In the hub of a robot's upper arm a Ø24 mm cable harness parts at a block of plugs, and it must be held just before and just after them so that no plug takes a pull when the joint turns. The datum is the midpoint between two M3 threads, 36 mm apart along the harness, in the arm's flat web; the plug block stands on the same two screws with a foot of 44 × 33 mm, is 28 mm long, and reaches 16.5 mm to each side and about 47 mm up. The harness's middle runs 37 mm above the web and 6 mm to one side, and its ties are 4.8 mm wide. The part goes in through a round opening of Ø184 mm. It is dry inside; make 500 a year.

Sharing the plug block's two screws saves threads and fixes the ties in relation to the plugs. The bracket is therefore a foot of 44 × 33 mm that lies under the block, with an upright bent from its long edge. It is laser cut from 1.5 mm DC01, bent once and zinc plated.

The upright's inner face is 18 mm from the middle. That clears the plug block by 1.5 mm and just touches the side of the harness, 6 + 12 mm out.

At harness height two arms reach 62 mm each way, well past the 28 mm plugs, so the leads have room to spread from the bundle to their plugs. Notches 5.5 mm wide and 1.5 mm deep, 56 mm from the middle, keep the ties from sliding. The overall length of 124 mm passes the opening.

The part in FreeCAD (millimetres):

```python
"""J2 tie bracket. A foot with an upright beside the harness."""

import math
import FreeCAD as App
import Part
from FreeCAD import Vector

CLEAR = 3.4
TONGUE_T = 1.5
TONGUE_W = 14
TIE_NOTCH = 5.5, 1.5

width, foot, side, height = 44, 16.5, 18, 37
screws = [(-18, 0), (18, 0)]
span = (-62, 62)
ties = (-56, 56)


def sector(inner, outer, start, end, center):
    """A ring sector square to X, its angles from Y towards Z."""
    def at(r, angle):
        a = math.radians(angle)
        return center + Vector(0, r * math.cos(a), r * math.sin(a))

    middle = (start + end) / 2
    return Part.Face(Part.Wire([
        Part.Arc(at(outer, start), at(outer, middle), at(outer, end)).toShape(),
        Part.LineSegment(at(outer, end), at(inner, end)).toShape(),
        Part.Arc(at(inner, end), at(inner, middle), at(inner, start)).toShape(),
        Part.LineSegment(at(inner, start), at(outer, start)).toShape(),
    ]))


def tether_foot():
    plate = Part.makeBox(width, side - TONGUE_T + foot, TONGUE_T, Vector(-width / 2, -foot, 0))
    holes = [Part.makeCylinder(CLEAR / 2, TONGUE_T + 2, Vector(x, y, -1)) for x, y in screws]
    return plate.cut(holes)


def tether_upright():
    """Along the harness, and up from the bend: a stem, and arms with notches that keep the ties in place."""
    (start, end), (notch, deep), root = span, TIE_NOTCH, 2 * TONGUE_T
    stem = Part.makeBox(width, TONGUE_T, height - root, Vector(-width / 2, side, root))
    tall = TONGUE_W + 2 * deep
    arms = Part.makeBox(end - start, TONGUE_T, tall, Vector(start, side, height - tall / 2))
    arms = arms.makeFillet(2, [e for e in arms.Edges if e.BoundBox.YLength > TONGUE_T / 2])
    notches = [
        Part.makeBox(notch, TONGUE_T + 2, 2 * deep,
                     Vector(x - notch / 2, side - 1, height + s * tall / 2 - deep))
        for x in ties for s in (1, -1)
    ]
    return stem.fuse(arms).cut(notches)


bend = sector(TONGUE_T, 2 * TONGUE_T, -90, 0, Vector(-width / 2, side - TONGUE_T, 2 * TONGUE_T))
bend = bend.extrude(Vector(width, 0, 0))

bracket = tether_foot().multiFuse([bend, tether_upright()]).removeSplitter()

result = bracket
Part.show(result)
```
